- Rear cover of a round robot's base. It comes off often, for the battery and fuses, with few screws.
- Datum: the robot's axis and the floor; angles from the left side, with the rear at 90°.
- The front cover, 530 mm across at 47 mm height, leans in by 1° and has an 18 mm top edge radius. It ends at y = 31.8, and a joint strip on it reaches 12 mm further back inside.
- A deck 480 mm across has its top at 236 mm. A disc 440 mm across lies above it, from 239 to 241 mm.
- Two M4 threads face outward at 60° and 120°, 205 mm high, radius 259.2 mm.
- A charging socket 25 mm across stands behind the wall (60°, 168 mm high), with its face at radius 257.2 mm. Through the wall pass its plug, a sensor sleeve for a 30 mm hole (90°, 206 mm) and a 3.5 mm lead (80°, 86 mm).
- A bumper below reaches up to 46.5 mm.
- Knocks, disinfectant, UV light.
- 300 a year.

The cover must continue the front one's shape: 530 mm across at the rim, 1° of lean, 18 mm edge. That is a good shape for vacuum forming, since the lean is the draft and the large radius keeps the corner from thinning. At 300 a year a forming tool is easier to pay for than an injection mould. ABS with a 3 mm wall takes knocks, and paint shields it from the UV.

It starts at y = 32.2, a 0.4 mm seam, and laps over the joint strip, so no screws are needed there. A flange at the top lies on the deck and carries the weight. Its inner edge has a 442 mm diameter, 1 mm outside the disc, so the cover lifts off without moving the disc.

Two 4.5 mm holes for the level M4 screws do the rest. The socket ends more than 2 mm behind the wall, so it stays on the robot when the cover comes away; its plug goes in through a 28 mm hole. The sensor's hole is 30 mm and the lead's 5 mm.

CAD program (FreeCAD, mm):

```python
"""Lower drum rear. Its rim is at z = 0, 47 above the floor; the heights named _Z below are from the floor."""

import math
import FreeCAD as App
import Part
from FreeCAD import Vector

BASE_D = 530
WALL, DRAFT = 3, 1  # vacuum-formed ABS
SKIRT_Z = 47
WAIST_Z = 239
LOWER_CUP = (BASE_D / 2, WAIST_Z - SKIRT_Z, 18)  # radius at the rim, height, edge radius
SEAM = 0.4  # between neighbouring covers
SPLIT_Y = 32
HANGER_ANGLES = (60, 120)
HANGER_FIX_Z, HANGER_STANDOFF, PORT_Z, PORT_HOLE_D = 205, (7.1, 6), 168, 28  # two hangers under the deck hold the M4 threads; the left one also carries the charging socket
LOWER_LINER_D = 440
REAR_WAIST_D = LOWER_LINER_D + 2
BAND_Z = 86
BAND_LEAD_D = 5
BAND_LEAD_ANGLES = (-36, 80)
SONAR_Z = 206
SONAR_HOLE_D = 30
SONAR_ANGLES = (270, 0, 90, 180)
CLEAR = {3: 3.4, 4: 4.5, 5: 5.5, 6: 6.6, 8: 9, 10: 11}
SHEET_T = 2


def polar(r, angle):
    return r * math.cos(math.radians(angle)), r * math.sin(math.radians(angle))


def cup_radius(cup, above):
    """A formed cover's outside radius at a height above its rim."""
    return cup[0] - above * math.tan(math.radians(DRAFT))


def facing(angle, r, z, rise=0):
    """A point and the direction there that points away from the robot's axis."""
    out, up = polar(1, rise)
    return Vector(*polar(r, angle), z), Vector(*polar(out, angle), up)


HANGER_R = cup_radius(LOWER_CUP, HANGER_FIX_Z + HANGER_STANDOFF[0] / 2 - SKIRT_Z) - WALL - HANGER_STANDOFF[1]  # the inner face of a hanger's leg
REAR_FIXES = [facing(a, cup_radius(LOWER_CUP, HANGER_FIX_Z - 2 - SKIRT_Z), HANGER_FIX_Z) for a in HANGER_ANGLES]
REAR_PORT = facing(HANGER_ANGLES[0], HANGER_R + SHEET_T, PORT_Z)
SONARS = [facing(a, cup_radius(LOWER_CUP, SONAR_Z - SKIRT_Z), SONAR_Z, DRAFT) for a in SONAR_ANGLES]
BAND_LEADS = [facing(a, cup_radius(LOWER_CUP, BAND_Z - SKIRT_Z), BAND_Z) for a in BAND_LEAD_ANGLES]


def cup_body(cup, inset=0, below=0):
    """The solid within a formed cover's outside, or within its wall."""
    _, height, edge = cup
    top = height - inset
    r = edge - inset
    # centre of the edge radius, tangent to the top and the drafted wall
    cz = top - r
    cx = cup_radius(cup, cz) - inset - r / math.cos(math.radians(DRAFT))

    def on_edge(angle):
        x, z = polar(r, angle)
        return Vector(cx + x, 0, cz + z)

    foot = Vector(0, 0, -below)
    rim = Vector(cup_radius(cup, -below) - inset, 0, -below)
    wall_end = on_edge(DRAFT)
    top_end = Vector(cx, 0, top)
    centre = Vector(0, 0, top)
    half = Part.Wire([
        Part.LineSegment(foot, rim).toShape(),
        Part.LineSegment(rim, wall_end).toShape(),
        Part.Arc(wall_end, on_edge((90 + DRAFT) / 2), top_end).toShape(),
        Part.LineSegment(top_end, centre).toShape(),
        Part.LineSegment(centre, foot).toShape(),
    ])
    return Part.Face(half).revolve(Vector(0, 0, 0), Vector(0, 0, 1), 360)


def formed(cup):
    return cup_body(cup).cut(cup_body(cup, WALL, 1))


def drum_half():
    """The room of the lower drum's rear half."""
    return Part.makeBox(2 * BASE_D, BASE_D, 2 * BASE_D, Vector(-BASE_D, SPLIT_Y + SEAM / 2, -BASE_D))


WALL_HOLES = ((SONAR_HOLE_D, SONARS), (BAND_LEAD_D, BAND_LEADS), (CLEAR[4], REAR_FIXES), (PORT_HOLE_D, [REAR_PORT]))

drum = formed(LOWER_CUP)
drum = drum.cut(Part.makeCylinder(REAR_WAIST_D / 2, WAIST_Z))
drum = drum.common(drum_half())
for d, places in WALL_HOLES:
    for point, direction in places:
        start = point - Vector(0, 0, SKIRT_Z) - direction * 12
        drum = drum.cut(Part.makeCylinder(d / 2, 24, start, direction))

result = drum.removeSplitter()
Part.show(result)
```
